Please design the moving half of the end stop for a truck's steering. If the controls fail, it must halt the steering head before its cables wind up.

It sits in a counterbore of the turning ring, 17.5 mm in diameter and 11 deep, centred 91 mm from the steering axis. An M10 cap screw through it, with a head 16 wide and 10 high, also clamps the ring. Heights are from the counterbore's floor. Two fixed noses reach from 14 to 36, and nothing may stand above 36. Their faces are parallel to the radii at 95 degrees left and right, each 8.7 mm beyond its radius.

The steering can push with 645 N m, which is 7.1 kN at this radius. Dry, indoor, 120 a year.

The side load must go into the ring and not into the clamping screw. A plain sleeve round the screw does that: its lower 11 mm sit in the counterbore, and the part above meets the noses.

Outside diameter is 17.4. That slides into the 17.5 counterbore, and its 8.7 radius puts the stop at 95 degrees. It is also wider than the screw's 16 mm head, so the sleeve touches first. Height is 25. It overlaps the noses by 11, and the screw's head ends at 35, just under the limit.

The push acts about 8.5 above the ring. Bending is 7,100 x 8.5 / 435 = 139 MPa with an 11 mm bore, which C45 bears without hardening. The sleeve is turned from bar and zinc plated. Both outer edges have 0.5 chamfers, so it can go in either way up.

The model, in FreeCAD:

```python
"""Stop sleeve."""

import FreeCAD as App
import Part
from FreeCAD import Vector

STOP_SLEEVE_D = 17.4
STOP_SLEEVE_H = 25
CLEARANCE = {3: 3.4, 4: 4.5, 5: 5.5, 6: 6.6, 8: 9, 10: 11, 12: 13.5, 16: 17.5}


def turned(*corners):
    """Revolves the profile (radius, height) about the z axis."""
    points = [Vector(u, 0, v) for u, v in corners]
    face = Part.Face(Part.makePolygon(points + points[:1]))
    return face.revolve(Vector(0, 0, 0), Vector(0, 0, 1), 360)


def make_stop_sleeve():
    """Sits in a counterbore of the slewing ring, under a longer ring screw"""
    r, b = STOP_SLEEVE_D / 2, CLEARANCE[10] / 2
    return turned((b, 0), (r - 0.5, 0), (r, 0.5), (r, STOP_SLEEVE_H - 0.5), (r - 0.5, STOP_SLEEVE_H), (b, STOP_SLEEVE_H))


result = make_stop_sleeve()
Part.show(result)
```
